- One of the two long members of a harvest trolley's welded frame, 2,560 mm long and 420 mm wide outside.
- Datum: the trolley's middle, and the floor.
- End members: box section 40 mm wide and 80 mm high, their centre lines at ±1,260 mm. The corners must be closed.
- Above: cross bearers rest at 247 mm high, at 0, ±690 and ±1,180 mm.
- Below: castor plates meet it at 167 mm high. A castor's M12 stem rises 13 mm past that level at ±1,160 mm.
- Outer face, 210 mm from the centre line: the wheel axle's lug at the middle, roller supports at ±950 mm, and on one of the two members sockets for the rack's posts at ±770 mm.
- Load: half the laden weight, 1,590 N, spread along the length and carried at the middle.
- People push the empty trolley, so weight counts.
- Damp air. 720 a year.

With the wheels at mid-length, each half of the member is a cantilever: 795 N at 640 mm, or 509 N m at the middle. A box section of 40 x 80 x 2 mm has a modulus of about 9,500 mm³, so the stress is 54 MPa. That leaves S235 ample room for bumps, while the 2 mm wall keeps the weight down.

The 80 mm height fills the space between castor plates and bearers, so both weld straight on. The same section as the end members lets both be mitred at 45°, which closes the tubes at the corners without caps. Over its long side the piece measures 2,560 mm, and over the short one 2,480 mm.

Two 14 mm holes in the lower wall, at ±1,160 mm, let the castors' stems in. Everything else is welded to plain faces. So the work is two saw cuts and two drilled holes, then welding and paint.

The model, in FreeCAD:

```python
"""Rail.

The origin is the middle of the member, 207 mm above the floor and 190 mm from the trolley's centre line; x runs along the trolley, +y outward and +z up.
"""

import FreeCAD as App
import Part
from FreeCAD import Vector

FRAME_L = 2560
RAIL = (40, 80, 2)  # box section: wide, high, wall
END_Y = (FRAME_L - RAIL[0]) / 2
CASTOR_Y = 1160
Z = Vector(0, 0, 1)
SIDES = (1, -1)


def holes(shape, d, points, way, depth):
    return shape.cut([Part.makeCylinder(d / 2, depth, p, way) for p in points])


def rounded_bar(wide, high, radius, length):
    """A solid bar along x with rounded long edges."""
    bar = Part.makeBox(length, wide, high, Vector(-length / 2, -wide / 2, -high / 2))
    return bar.makeFillet(radius, [e for e in bar.Edges if abs(e.Length - length) < 1e-6])


def box_section(size, length):
    """A box section along x."""
    wide, high, wall = size
    outer = rounded_bar(wide, high, 1.5 * wall, length)
    inner = rounded_bar(wide - 2 * wall, high - 2 * wall, 0.5 * wall, length)
    return outer.cut(inner)


def mitred(length):
    """A frame member along x, its long side toward +y."""
    section = box_section(RAIL, length + 2 * RAIL[0])
    points = [
        Vector(-length / 2 + RAIL[0], -RAIL[0], -RAIL[1]),
        Vector(length / 2 - RAIL[0], -RAIL[0], -RAIL[1]),
        Vector(length / 2 + RAIL[0], RAIL[0], -RAIL[1]),
        Vector(-length / 2 - RAIL[0], RAIL[0], -RAIL[1]),
    ]
    outline = Part.Face(Part.makePolygon(points + points[:1]))
    return section.common(outline.extrude(Z * (2 * RAIL[1])))


rail = mitred(2 * END_Y)
rail = holes(rail, 14, [Vector(s * CASTOR_Y, 0, -RAIL[1] / 2) for s in SIDES], Z, 2 * RAIL[2])

result = rail
Part.show(result)
```
